Side rollers keep a lifting carriage straight in its mast when a pane hangs to one side; each of the four is carried by one of these parts, so 480 are needed a year. The carriage's steel side plate is the datum: the mounting's axis runs parallel to it, 17.7 mm out, and the mast's wall, on which the 32 mm roller runs, is 34 mm out. The roller's stud sits in an eccentric bush, 18 mm in diameter with a body 9.7 mm long, which must be clamped by its 25 mm flange and not by its end. The roller presses toward the plate with 2.6 kN, 7.6 mm off the mounting's face. Dust and rain get in.

The force runs back into the carriage's plate, so I stand a short lug on that plate and weld it: S355, cut by laser, with the bore finished to 18 mm for the bush.

It is 10 mm thick, 0.3 more than the bush's body. The stud's nut therefore pulls the flange down on the lug and the setting holds.

The width is 26 mm, a full seat for the 25 mm flange, with 4 mm of wall around the bore. The end is rounded and reaches 30.7 mm out, 3.3 short of the mast's wall, so only the roller can touch it.

The roller's offset bends the root: 2.6 kN × 12.6 mm = 33 N m on 433 mm³ gives 76 MPa, and direct pressure adds 10. S355 carries that.

The weld must keep off the roller's side. The roller runs 1.7 mm from the plate there, and closer when the bush is set inward, so a fillet would jam it. I put a fillet with 4 mm legs along the flange's side instead, where the flange leaves 5.2 mm. The roller presses the bare edge onto the plate, and the fillet holds 2.6 kN × 7.6 mm / 10 mm = 2 kN, which is 27 MPa on its throat of 2.8 × 26 mm. The lug stays clamped down until the weld is cold, so that the weld can't pull the bare edge off the plate. The model shows the lug as it is cut, and a comment there names the weld's side.

The model, in CadQuery:

```python
"""Side lug. The origin is on the bore's axis, in the face toward the roller; the carriage's plate lies at x = -17.7."""

import cadquery as cq

MAST_HALF = 108
CHANNEL_T = 8
CARRIAGE_HALF = 66
SIDE_ROLLER_D = 32
SIDE_ROLLER_PLAY = 0.3
SIDE_ROLLER_X = MAST_HALF - CHANNEL_T - SIDE_ROLLER_PLAY - SIDE_ROLLER_D / 2
SIDE_LUG = 26
SIDE_LUG_T = 10
ECCENTRIC_D = 18

root, half = CARRIAGE_HALF - SIDE_ROLLER_X, SIDE_LUG / 2
lug = (  # welded to the plate by a 4 mm fillet along the flange's side, z = -10, only: the roller needs the other side free
    cq.Workplane("XY", origin=(root, 0, -SIDE_LUG_T))
    .box(half - root, SIDE_LUG, SIDE_LUG_T, centered=(False, True, False))
    .edges("|Z and >X")
    .fillet(half - 1)
    .faces(">Z")
    .workplane(origin=(0, 0, 0))
    .hole(ECCENTRIC_D)
)

result = lug
```
